A track wheel turns on two 20 × 42 × 12 mm ball bearings on a fixed axle of 20.01 mm, which is clamped end to end between two side plates 104 mm apart. Taking the wheel's middle as datum, the bearings' outer faces are at 40 mm and the plates' inner faces at 52 mm on both sides; this part keeps a bearing from wandering along the axle, must touch only its inner ring (27 mm across), and must not be squeezed when the axle is bolted up. It should hold wheel, bearings and axle together as one set before they go between the plates, and it carries up to 500 N of side thrust on a cross slope, outdoors; on the idler a screw that sets the belt also pushes on its outside, 46.5 mm from the datum; 1,200 a year.

There are 12 mm between bearing and plate. The collar is 11.9 mm long, so the axle takes the clamping force and the bearings get no preload.

To keep the set together on the bench, it is a press fit: a 19.97 mm bore on the 20.01 mm axle. If the axle didn't give at all, the ring would see 69,000 × 0.04 / 20 = 138 MPa, which 6061-T6 bears. The outside is 25 mm, inside the 27 mm edge of the inner ring, so it can't rub on the seal or the outer ring. The belt's screw has a plain round face to push on. With 0.3 mm chamfers the end face still has about 135 mm², and 500 N puts 3.7 MPa on it.

It is turned from bar and parted off. The chamfers at both ends also lead it onto the axle, and either end can go first.

The model, in OpenSCAD:

```openscad
// Wheel collar. z = 0 is its end against the bearing, 40 mm from the wheel's middle; z runs out toward the side plate.

$fn = 96;

plate_gap = 104;
plate_in = plate_gap / 2;
wheel_w = 80;
collar_l = plate_in - wheel_w / 2 - 0.1;  // pressed on behind the bearings, they fill the room up to the side plates
outside_d = 25;
inside_d = 19.97;
edge = 0.3;

// Half section of a ring, with a chamfer at both ends, outside and inside.
module half_section(outer, inner, length, edge) {
    polygon([
        [outer / 2 - edge, 0],
        [outer / 2, edge],
        [outer / 2, length - edge],
        [outer / 2 - edge, length],
        [inner / 2 + edge, length],
        [inner / 2, length - edge],
        [inner / 2, edge],
        [inner / 2 + edge, 0]
    ]);
}

rotate_extrude()
    half_section(outside_d, inside_d, collar_l, edge);
```
